A pipette module's housing, 50 x 36 mm, needs a bottom that lets the tip ejector through and stops it at the end of its stroke. From the housing's lower edge and the nozzle's axis: the ejector is a tube up to 12.2 mm across with ears 7 mm wide, reaching 14 mm either side along x, whose undersides must stop 5 mm below the edge, with up to 45 N if the drive overruns; under each ear, 10.5 mm from the axis, hangs a screw head 3.8 mm across and 2 mm high; a metal plate 23.5 mm above the edge offers M2.5 threads at (12, -9) and (-12, 9); and a tongue of the front cover, 14 mm wide, hangs 3 mm below the edge with its face 15.5 mm ahead of the axis. It is wiped with 70% ethanol and comes off for service; 3,000 a year.

I make it a shallow PC-ABS cup, 10 mm deep with its 0.3 mm gap to the housing, moulded with draft. The front wall's inner face lies just ahead of the cover's tongue and holds it.

The hole leaves at least 0.2 mm round the ejector tube. A collar round it rises to 5 mm below the housing's edge and is the stop. The floor lies 3 mm lower, which leaves 1 mm under the ears' screw heads. Two hollow posts, 31.5 mm tall, reach the metal plate; the screws sit deep inside them under 3 mm of plastic. Their diagonal places leave the ears about 1 mm of room as they pass.

The posts stand close to the collar, so only 2.7 mm of the 2 mm floor lies between them. Half the 45 N over that length, on a strip 9 mm wide, gives 22.5 x 2.7 / 6 = 10 MPa.

The model, in OpenSCAD:

```openscad
// Bottom flange.

$fn = 96;
eps = 0.01;

DATUM = 96;
WIDTH = 50;
DEPTH = 36;
WALL = 2.5;
PLAY = 0.2;
DRAFT = 0.5;  // of the pocket, the hole, the collar and the posts, and of the ejector tube
CORNER = 2.5;
FLANGE_H = 10;
FLANGE_WALL = 2;
FLANGE_DRAFT = 2;
FLANGE_GAP = 0.3;
RIB = 1.5;
POSTS = [[12, -9], [-12, 9]];  // flange's screw posts
POST_D = 8.4;
POST_BORE = 5.2;
CLEAR_M25 = 2.7;
NOZZLE_L = 17;
SLEEVE_D = 10.6;
Z_SHOULDER = 12;
REGISTER_H = 2;
EAR_T = 3;
EJECT = 14;
SEAL_T = 1;
SEAT_T = 1.5;
SEAL_SPRING_FITTED = 8;
Z_SEAL = Z_SHOULDER + 3;
Z_SPRING = Z_SEAL + SEAL_T + SEAT_T;
Z_BASE = Z_SPRING + SEAL_SPRING_FITTED - REGISTER_H;
SLEEVE_L = DATUM + Z_SHOULDER - NOZZLE_L;
POCKET_CORNER = 1;
FILLET = 0.5;
FILLET_STEPS = 16;

function lean(depth, angle = DRAFT) = depth * tan(angle);

floor_z = FLANGE_WALL - FLANGE_H;
hole = SLEEVE_D / 2 + lean(SLEEVE_L) + PLAY;

// Distance from the foot of a drafted wall to the fillet's edge on the floor
fillet_run = FILLET * tan(45 - DRAFT / 2);

// Fillet between the floor and a drafted wall with its foot at radius r,
// from the floor up; side is 1 outside the wall, -1 inside it
function fillet_arc(r, side) = [
    for (i = [0 : FILLET_STEPS])
        let (a = 270 - i * (90 - DRAFT) / FILLET_STEPS)
        [r + side * (fillet_run + FILLET * cos(a)), FILLET * (1 + sin(a))]
];

// Hull of a child at each corner centre of a rounded rectangle
module rounded_box(width, depth, radius) {
    hull()
        for (x = [-1, 1], y = [-1, 1])
            translate([x * (width / 2 - radius), y * (depth / 2 - radius), 0])
                children();
}

// Drafted round boss, filleted into the floor at z = 0 and rooted in it
module boss(r_foot, r_top, h) {
    root = FLANGE_WALL / 2;
    rotate_extrude()
        polygon(concat(
            [[0, -root], [r_foot + fillet_run, -root]],
            fillet_arc(r_foot, 1),
            [[r_top, h], [0, h]]
        ));
}

module shell() {
    h = FLANGE_H - FLANGE_GAP;
    translate([0, 0, -FLANGE_H])
        rounded_box(WIDTH, DEPTH, CORNER)
            cylinder(h = h, r1 = CORNER - lean(h, FLANGE_DRAFT), r2 = CORNER);
}

module pocket() {
    h = -floor_z;
    translate([0, 0, floor_z])
        rounded_box(WIDTH - 2 * FLANGE_WALL, DEPTH - 2 * WALL + PLAY / 2, POCKET_CORNER)
            rotate_extrude()
                polygon(concat(
                    [[0, 0]],
                    fillet_arc(POCKET_CORNER - lean(h), -1),
                    [[POCKET_CORNER, h], [0, h]]
                ));
}

// Collar, the ejector's lower stop
module collar() {
    h = Z_SHOULDER - EAR_T - EJECT - floor_z;
    translate([0, 0, floor_z])
        boss(hole + RIB, hole + RIB - lean(h), h);
}

module post() {
    h = Z_BASE - floor_z;
    translate([0, 0, floor_z])
        boss(POST_D / 2 + lean(h), POST_D / 2, h);
}

// Room for a screw and its key in one of the flange's posts
module post_bore() {
    h = Z_BASE - EAR_T + FLANGE_H + eps;
    translate([0, 0, -FLANGE_H - eps])
        cylinder(h = h, r1 = POST_BORE / 2 + lean(h), r2 = POST_BORE / 2);
    translate([0, 0, Z_BASE - EAR_T - eps])
        cylinder(h = EAR_T + 2 * eps, d = CLEAR_M25);
}

difference() {
    union() {
        difference() {
            shell();
            pocket();
        }
        collar();
        for (p = POSTS)
            translate(p) post();
    }
    translate([0, 0, -FLANGE_H - eps])
        cylinder(h = FLANGE_H + eps, r1 = hole - lean(eps), r2 = hole + lean(FLANGE_H));
    for (p = POSTS)
        translate(p) post_bore();
}
```
